The lower of two parallel plates that form a spraying drone's centre frame, with 40 mm between them, joins six arm roots and carries the legs. From the centre, with x along a side arm, each of six arms at 60° has M3 screws at radii 152, 184 and 204 mm, 14.5 mm either side of its axis; M4 standoffs stand at (±102.4, ±50) and (±102.4, ±90), further M4 leg screws at (±84.4, ±60) and (±84.4, ±80), M3 circuit-board posts at (±24, ±20), and 4 mm pegs at (±115.9, ±88.0) and (±131.4, ±60.1). Two 25 mm grommets for 2 mm sheet sit at (±36, 104). Each arm lifts with up to 100 N at 700 mm radius and folds down just outside the plate, which must end within 220 mm along each arm. Pesticide spray reaches it; 100 are needed a year.

All the interfaces lie in one plane, so this is a flat part cut by laser, with every hole made in the same cut and no tool to pay for.

At the innermost arm screws the lift makes 100 N × 548 mm = 55 N m. The two plates take it as a couple 42 mm apart, which pulls this one with 1.3 kN. A tongue 37 mm wide and 2 mm thick, less two 3.4 mm holes, leaves 60 mm², so it bears 22 MPa. The 2 mm thickness also suits the grommets. I use 7075-T6 for its strength around many small screws.

Six tongues end 216 mm from the centre, clear of the folding arms. Between them the outline runs outside the leg screws and pegs, so one sheet ties everything. Screw holes have clearance, 3.4 mm for M3 and 4.5 mm for M4, and the peg holes are 4.2 mm. The outline gets a 0.3 mm chamfer on both faces for handling, which is cut after the laser and not drawn in the model, and black anodising protects it from the spray.

The model, in CadQuery:

```python
"""Bottom plate."""

import math
import cadquery as cq

CLEAR = {3: 3.4, 4: 4.5, 5: 5.5, 6: 6.6}
ARM_Z = 559
ARM_ANGLES = range(0, 360, 60)
BAY = 20  # half the gap between the plates
PLATE_T = 2
COVER_T = 1
ROOT_W = 37
BOTTOM_END = 216
PLATE_SIDE, PLATE_SHOULDER, PLATE_FRONT, PLATE_ROOT = (138, 62), (116, 103), 130, 150
BOTTOM_SCREWS = (152, 184, 204)
GROMMET_X, GROMMET_Y, GROMMET_HOLE = 36, 104, 25
BOARD_HOLE = (24, 20)
CHEEK_T = 6
CHEEK_Y = ROOT_W / 2 - COVER_T - CHEEK_T / 2
SKID_X = 242
SKID_Z = 16
LEG_Y = 70
LEG_LEAN = 15
LEG_TOP_Z = ARM_Z - BAY - PLATE_T
LEG_SCREW_Y = 20
BRACE_SCREWS = [(-18, -10), (-18, 10)]
FLANK_ANGLE, FLANK_AT = 29, (131.8, 92.3)  # the way that the canopy's slanted flank faces, and a point on it, from which the pegs are set out
PEG_HOLE = 4.2
PEG_OUT = -16
PEG_ALONG = (-4, 28)
LEG_TOP_X = SKID_X - (LEG_TOP_Z - SKID_Z) * math.tan(math.radians(LEG_LEAN))
STANDOFFS = [(sx * LEG_TOP_X, sy * LEG_Y + y) for sx in (1, -1) for sy in (1, -1) for y in (-sy * LEG_SCREW_Y, sy * LEG_SCREW_Y)]
BOARD_HOLES = [(sx * BOARD_HOLE[0], sy * BOARD_HOLE[1]) for sx in (1, -1) for sy in (1, -1)]
BRACES = [(sx * (LEG_TOP_X + x), sy * LEG_Y + y) for sx in (1, -1) for sy in (1, -1) for x, y in BRACE_SCREWS]


def turned(x, y, degrees):
    """The point (x, y), turned about the origin."""
    c, s = math.cos(math.radians(degrees)), math.sin(math.radians(degrees))
    return x * c - y * s, x * s + y * c


def plate_outline(end):
    """The corners of the plate."""
    half = ROOT_W / 2
    foot = (PLATE_FRONT - half / 2) / math.sin(math.radians(60))
    quarter = [(end, half), (PLATE_SIDE[0], half), PLATE_SIDE, PLATE_SHOULDER, turned(PLATE_ROOT, -half, 60), turned(end, -half, 60), turned(end, half, 60), turned(foot, half, 60)]
    rear = quarter + [(-x, y) for x, y in quarter[::-1]]
    front = [(-x, -y) for x, y in rear]
    return rear + front


def root_screws(radii):
    return [turned(r, y, a) for a in ARM_ANGLES for r in radii for y in (-CHEEK_Y, CHEEK_Y)]


def on_flank(sx, sy, out, along):
    """A point of the plan, so far outside one of the canopy's slanted flanks, and so far along it toward the side arm."""
    x, y = turned(out, -along, FLANK_ANGLE)
    return sx * (FLANK_AT[0] + x), sy * (FLANK_AT[1] + y)


def at_shoulder(edge):
    """Whether an upright edge is at one of the blunt corners between the side and the slanted arms."""
    return PLATE_SIDE[1] - 1 < abs(edge.Center().y) < PLATE_SHOULDER[1] + 1


PEGS = [on_flank(sx, sy, PEG_OUT, along) for sx in (1, -1) for sy in (1, -1) for along in PEG_ALONG]
BOTTOM_HOLES = root_screws(BOTTOM_SCREWS) + BOARD_HOLES

plate = cq.Workplane("XY").polyline(plate_outline(BOTTOM_END)).close().extrude(PLATE_T)
plate = plate.edges("|Z").filter(lambda e: not at_shoulder(e)).fillet(3.5)
plate = plate.edges("|Z").filter(at_shoulder).fillet(8)

result = (
    plate.faces(">Z")
    .workplane(origin=(0, 0, 0))
    .pushPoints([(-GROMMET_X, GROMMET_Y), (GROMMET_X, GROMMET_Y)])
    .hole(GROMMET_HOLE)  # leads to the battery plug, pump and radar
    .pushPoints(BOTTOM_HOLES)
    .hole(CLEAR[3])
    .pushPoints(STANDOFFS + BRACES)
    .hole(CLEAR[4])
    .pushPoints(PEGS)
    .hole(PEG_HOLE)
)
```
